An underwater thruster needs its outer shroud, 2,400 a year. On the thruster's axis, with z = 0 at the shroud's mouth, a 64 mm propeller turns with its blades between z = 13 and 26; its 31 mm hub ends at z = 27.5, with two screw heads to z = 29.1 on an 8 mm radius. The water behind that hub should close smoothly.

The motor hangs on four feet at 0, 90, 180 and 270°, each 6.8 mm wide, reaching to radius 34.8 between z = 1 and 11, and held by a 2.5 × 8 mm countersunk screw from outside at z = 5.5. The shroud must centre them. At 0° the thruster bolts to a flat face 42 mm from the axis with four M3 screws on a 16 mm square centred at z = 24. Thrust is 30 N either way. Some units stand upright with the tail on top, in fresh or salt water, and must hold no air.

At 2,400 a year, shroud, struts and tail cone can be one moulding, in tough polycarbonate. The bore narrows from both ends to 33.0 mm radius at z = 29, where the mould's two cores meet, and that leaves the propeller about 1.1 mm at its tips. Slides form the mounting pad and screw holes.

Four struts at 45° to the feet, 2.4 mm thick and thinning to 1.4 toward the tail, carry a hollow cone that takes over from the hub and ends at z = 67.5. The cone has 2 mm walls and a 2 mm vent beside its tip, so an upright one floods.

The feet slide into tapered recesses, 7.4 mm wide at the mouth and 7.1 at the end, which centre the motor and set its angle. Pads outside give the screws' heads their depth.

The mounting pad is four bosses tied by ribs, with brass M3 inserts. Thrust of 30 N at 42 mm makes 1.26 N m; over the 16 mm pitch that is about 39 N on each of two inserts.

With ribs flush with the bosses all round, the face the pad bolts to would shut a pocket of about 1 cm³ between them, and an upright unit would trap air there. So the ribs on the pad's tail side and mouth side each have a notch in their outer face, 6 mm wide and 5 mm deep, to let the air out and the water in. The notches stay clear of the bosses and reach nearly down to the shroud's wall, which leaves no broad ledge for air to cling under. The two ribs that run along the thrust stay whole.

The part in CadQuery (millimetres):

```python
"""Duct."""

import math
import cadquery as cq

DUCT_L = 44
STRUT_Z = 29
TAIL_TIP = 67.5
DUCT_OUTSIDE = [(37, 0), (36.95, 3), (36.25, 12, 90), (35.7, 43.4), (35.1, DUCT_L, -0.6)]
DUCT_INSIDE = [(34.8, 0), (33.2, 10, 36), (33, STRUT_Z), (33.9, 43.4), (34.5, DUCT_L, 0.6)]
TAIL_OUTSIDE = [(15.1, STRUT_Z), (14.9, 41), (0.5, 67.2, -33), (0, TAIL_TIP)]
TAIL_INSIDE = [(13.1, STRUT_Z), (12.9, 41), (1, 64.3, -31), (0, 64.5)]
SCREW_Z, SCREW_PAD_R, SCREW_PAD, FOOT_R, FOOT_W, FOOT_TOP = 5.5, 38, (9, 12), 34.9, 7, 11
PAD_R, PAD_Z, PAD_PITCH, PAD_BOSS, INSERT_L = 42, 24, 16, 7.6, 5
PAD_NOTCH = (6, 5)  # width and depth
HUB_R = 15.5
RIB_Z, RIB_W, RIB_R, GUSSET_W = (3, 42), (6, 5), (36.95, 36.2), 7
TAIL_VENT = (2, 2)


def polar(radius, angle):
    return radius * math.cos(math.radians(angle)), radius * math.sin(math.radians(angle))


def outline(points, plane="XZ", origin=(0, 0, 0)):
    """A closed wire through the points; a third number is the radius of the arc that ends there (+ turns clockwise)."""
    wire = cq.Workplane(plane, origin=origin).moveTo(*points[0][:2])
    for x, y, *radius in points[1:]:
        wire = wire.radiusArc((x, y), radius[0]) if radius else wire.lineTo(x, y)
    return wire.close()


def about_axis(points):
    """The half section between a contour and the z axis."""
    return outline([(0, points[0][1])] * (points[0][0] > 0) + points + [(0, points[-1][1])] * (points[-1][0] > 0))


def ruled_loft(sections):
    """A straight-sided solid through (z, points) sections."""
    wires = [outline(points, "XY", (0, 0, z)).val() for z, points in sections]
    return cq.Workplane(obj=cq.Solid.makeLoft(wires, True))


def turned(part, angle):
    """The part turned round the z axis."""
    return part.rotate((0, 0, 0), (0, 0, 1), angle)


duct = about_axis(DUCT_OUTSIDE).revolve()

# Screw pads, each except the mounting side's with a fairing that runs out toward the tail
screw_pad = (
    cq.Workplane("YZ", origin=(SCREW_PAD_R, 0, SCREW_PAD[1] / 2))
    .rect(*SCREW_PAD)
    .extrude(-3)
)
fairing = cq.Workplane(obj=cq.Solid.makeCone(4.2, 2.4, 30, cq.Vector(33.3, 0, SCREW_PAD[1] - 1)))
# A low rib over each strut
rib = ruled_loft([
    (z, [(HUB_R, -w / 2), (r - 0.1, -w / 2), (r - 0.1, w / 2, -r), (HUB_R, w / 2)])
    for z, w, r in zip(RIB_Z, RIB_W, RIB_R)
])
for angle in range(0, 360, 90):
    duct = duct.union(turned(screw_pad, angle))
    if angle:
        duct = duct.union(turned(fairing, angle))
    duct = duct.union(turned(rib, angle + 45))

# Mounting pad: four bosses for M3 inserts, tied by ribs
pad_face = cq.Workplane("YZ", origin=(PAD_R, 0, PAD_Z))
opening = pad_face.rect(PAD_PITCH - 2, PAD_PITCH - 2).extrude(-9, taper=1)
bosses = pad_face.rarray(PAD_PITCH, PAD_PITCH, 2, 2).circle(PAD_BOSS / 2).extrude(-9, taper=-1)
# Notches through the tail-side and mouth-side ribs let air out from between the bosses
notches = pad_face.rect(PAD_NOTCH[0], PAD_PITCH + 4).extrude(-PAD_NOTCH[1], taper=1)
pad = (
    pad_face.rect(PAD_PITCH + 2, PAD_PITCH + 2)
    .extrude(-9, taper=-1)
    .cut(opening)
    .union(bosses)
    .cut(notches)
)
duct = duct.union(pad).cut(about_axis(DUCT_INSIDE).revolve())

# Four struts carry the hollow tail cone
strut = outline(
    [(-1.2, STRUT_Z), (1.2, STRUT_Z), (0.7, DUCT_L - 1), (-0.7, DUCT_L - 1)]
).extrude(34.5, both=True)
for angle in (45, 135):
    duct = duct.union(turned(strut, angle))
# A flat pad where the strut meets the wall
gusset = ruled_loft([
    (z, [(r, -w / 2), (34.6, -w / 2), (34.6, w / 2), (r, w / 2)])
    for z, w, r in ((STRUT_Z, GUSSET_W, 32.1), (DUCT_L - 1, GUSSET_W - 1, 33.1))
])
for angle in range(45, 360, 90):
    duct = duct.union(turned(gusset, angle))
duct = duct.union(about_axis(TAIL_OUTSIDE).revolve()).cut(about_axis(TAIL_INSIDE).revolve())

# the cone floods through this vent beside its tip
vent = cq.Workplane("XY", origin=(TAIL_VENT[0], 0, TAIL_TIP)).circle(TAIL_VENT[1] / 2).extrude(-8)
duct = duct.cut(vent)

# Recesses that centre and clock the motor base by its feet
recess = outline(
    [(-FOOT_W / 2 - 0.2, 0), (FOOT_W / 2 + 0.2, 0), (FOOT_W / 2 + 0.05, FOOT_TOP), (-FOOT_W / 2 - 0.05, FOOT_TOP)],
    "YZ",
    (FOOT_R, 0, 0),
).extrude(-4)
for angle in range(0, 360, 90):
    duct = duct.cut(turned(recess, angle))

for angle in range(0, 360, 90):
    screw_face = cq.Plane(
        origin=(*polar(SCREW_PAD_R, angle), SCREW_Z), xDir=(0, 0, 1), normal=(*polar(1, angle), 0)
    )
    duct = duct.copyWorkplane(cq.Workplane(screw_face)).pushPoints([(0, 0)]).cskHole(2.7, 5.2, 90, depth=4)

duct = (
    duct.copyWorkplane(cq.Workplane("YZ", origin=(PAD_R, 0, PAD_Z)))
    .rarray(PAD_PITCH, PAD_PITCH, 2, 2)
    .hole(4, INSERT_L + 1)
)

result = duct
```
